- Holds the adjustable screw that ends a swivel unit's swing; one stands in front of the unit, one behind, turned round.
- Datum: middle of the footprint on the housing's top face, x along the screw, −y outward.
- Stop screw: M10 x 1, axis at y −4, height 30. A pin pushes along it with 1.26 kN at every swing. At its furthest setting the pin's flank comes to x 23 on the front block, and to x −23 on the rear one.
- Lock nut on the other end.
- Housing: M6 threads at x ±11, y 6.5; 8 mm dowels at x ±7.5, y −5, standing out 10 mm.
- A switch bracket screws to the outer face: two M4 at x ±17, height 6.5. Without a bracket, M4 x 8 screws close these holes, their heads flush with the face.
- Room: the turning flange passes at height 42; the housing's side is at y −14; a fixed boss begins at y 21. A collar of 100 mm diameter turns with the flange and reaches down to height 38; its axis is at y 63.5, and at x 34 on the front block, x −34 on the rear one.
- Oil mist. 600 a year.

The push acts 30 mm above the seat and tips the block with 1260 N x 0.03 m = 38 N m. A long foot resists that: 44 mm, which also ends 1 mm short of the pin at its furthest setting. The height is 41, 1 mm under the flange.

I mill it from C45 flat bar, so that the fine thread stands up to being pushed at every swing and reset for each hire, and blacken it. The thread runs the full length.

The width is 28 mm, flush with the housing's side. That leaves 5 mm of wall outside the stop screw, and 2.2 mm between it and the holes for the M6 screws beside it, or 1.7 at their counterbores. The block can't grow inward: its corner at the pin's end clears the turning collar by just under 1 mm. The screws' heads are sunk so that the flange clears them.

The bracket's threads begin 4 mm in, behind the sunk heads of the screws that close them. A bracket therefore needs longer screws: its own thickness plus 8 to 13 mm.

Dowels bring the block back to the same place after service. One has a round hole, the other a short slot along x, so their spacing can't jam it. Because nothing in the block is handed, the same piece serves at both ends.

The part in CadQuery (millimetres):

```python
"""Stop block. Stands on z = 0 with its outer face toward -y; it serves in front and behind."""

import math
import cadquery as cq

M4 = (4, 0.7, 3.3)
M10_FINE = (10, 1, 9)
M6_CLEAR = 6.6
M6_CBORE = 11
DOWEL_PLAY = 0.02
DOWEL_SLOT = 1  # a part's second locator is a slot, so much longer than wide toward the first, which takes up the error of their pitch
LEAD = 0.5  # chamfer of the top edges and the dowel holes
WIDTH = 155
PIN_R = 67.5
BLOCK_L = 44
BLOCK_H = 41
BLOCK_W = 28
BLOCK_Y = WIDTH / 2 - BLOCK_W / 2
BLOCK_SCREW_X, BLOCK_SCREW_Y, BLOCK_CBORE_DEPTH = 11, 6.5, 6.5
BLOCK_DOWEL_X = 7.5
BLOCK_DOWEL_Y = -5
BLOCK_DOWEL_D = 8
BLOCK_DOWEL_HOLE = 12
BRACKET_X, BRACKET_Z, BRACKET_CBORE, BRACKET_CBORE_DEPTH = 17, 6.5, 7.5, 4  # screws for a proximity switch's bracket
BRACKET_TAP = 13.2
BRACKET_DRILL = 14.5
STOP_Y, STOP_H = BLOCK_Y - PIN_R, 30


def tapped(thread, tap_depth, drill_depth, cbore, cbore_depth, origin, point=140):
    """A counterbored, tapped hole running from origin toward +y; depths are those of the full diameters."""
    tap_r, drill_r = thread[0] / 2, thread[2] / 2
    tip = drill_r / math.tan(math.radians(point / 2))
    return (
        cq.Workplane("XY", origin=origin)
        .polyline([
            (0, 0),
            (cbore / 2, 0),
            (cbore / 2, cbore_depth),
            (tap_r, cbore_depth),
            (tap_r, tap_depth),
            (drill_r, tap_depth),
            (drill_r, drill_depth),
            (0, drill_depth + tip),
        ])
        .close()
        .revolve(360, (0, 0), (0, 1))
    )


dowel_d = BLOCK_DOWEL_D + DOWEL_PLAY
dowel_hole = (
    cq.Workplane("XY", origin=(-BLOCK_DOWEL_X, BLOCK_DOWEL_Y, 0))
    .circle(dowel_d / 2)
    .extrude(BLOCK_DOWEL_HOLE)
)
dowel_slot = (
    cq.Workplane("XY", origin=(BLOCK_DOWEL_X, BLOCK_DOWEL_Y, 0))
    .slot2D(DOWEL_SLOT + dowel_d, dowel_d)
    .extrude(BLOCK_DOWEL_HOLE)
)
stop_hole = (
    cq.Workplane("YZ", origin=(0, STOP_Y, STOP_H))
    .circle(M10_FINE[0] / 2)
    .extrude(BLOCK_L, both=True)
)

block = (
    cq.Workplane("XY")
    .box(BLOCK_L, BLOCK_W, BLOCK_H, centered=(True, True, False))
    .faces(">Z")
    .edges()
    .chamfer(LEAD)
    .cut(stop_hole)
    .copyWorkplane(cq.Workplane("XY", origin=(0, 0, BLOCK_H)))
    .pushPoints([(x, BLOCK_SCREW_Y) for x in (-BLOCK_SCREW_X, BLOCK_SCREW_X)])
    .cboreHole(M6_CLEAR, M6_CBORE, BLOCK_CBORE_DEPTH)
    .cut(dowel_hole)
    .cut(dowel_slot)
)

# mouths of the dowel hole and slot
block = (
    block.faces("<Z")
    .edges(cq.selectors.BoxSelector(
        (-BLOCK_DOWEL_X - dowel_d / 2 - 1, BLOCK_DOWEL_Y - dowel_d / 2 - 0.5, -0.1),
        (BLOCK_DOWEL_X + dowel_d / 2 + 1, BLOCK_DOWEL_Y + dowel_d / 2 + 0.5, 0.1),
    ))
    .chamfer(LEAD)
)

for x in (-BRACKET_X, BRACKET_X):
    block = block.cut(
        tapped(M4, BRACKET_TAP, BRACKET_DRILL, BRACKET_CBORE, BRACKET_CBORE_DEPTH, (x, -BLOCK_W / 2, BRACKET_Z))
    )

result = block
```
